Hold together the two hardened halves of a drill chuck's nut, which the jaws try to part with up to 800 N when the chuck is forced fully open. The closed halves make a 32 mm cylinder, eased to 31.6 mm across the joint and liable to vary slightly after hardening; from their rear face, 6 mm of length is free before the drive slots begin, and a plastic sleeve turning with the nut leaves a bore of about 34.3 mm. Make 200,000 a year, for fitting from the front in one push.

Hardened halves vary in size, and a stiff, strong ring would grip some too hard and others hardly at all. A soft S355 ring solves this by yielding.

The bore is 31.85 mm, 0.15 mm under the nut. That asks for up to 0.15 / 32 = 0.47 % stretch, while the steel yields near 0.17 %. From there the pull hardly depends on the exact fit: two sections of 6.3 mm² at 355 MPa give about 4,500 N, over five times the parting force.

The outside is 34 mm, which just clears the sleeve, and the length of 6 mm uses all the plain surface. Each end opens to 32.25 mm over 0.8 mm, so the ring starts on the nut by itself and can go on either way round. It is bored, chamfered and parted from drawn tube.

The part in build123d (millimetres):

```python
"""Nut band."""

from build123d import *

NUT_D = 32
BAND_D, BAND_L, BAND_LEAD = 34, 6, 0.8
BAND_TIGHT = 0.15  # the soft band yields, so that it grips alike however the halves moved in hardening


def section(*corners):
    """A half section from its corners: (r, z), or (r, z, blend radius)."""
    with BuildSketch(Plane.XZ) as sketch:
        with BuildLine():
            Polyline([corner[:2] for corner in corners], close=True)
        make_face()
        for r, z, blend in (corner for corner in corners if len(corner) == 3):
            fillet(sketch.vertices().sort_by_distance((r, z, 0))[0], blend)
    return sketch.sketch


bore = (NUT_D - BAND_TIGHT) / 2
mouth = bore + BAND_LEAD / 4
with BuildPart() as band:
    revolve(section((mouth, 0), (bore, BAND_LEAD), (bore, BAND_L - BAND_LEAD), (mouth, BAND_L), (BAND_D / 2, BAND_L), (BAND_D / 2, 0)), Axis.Z)

result = band.part
```
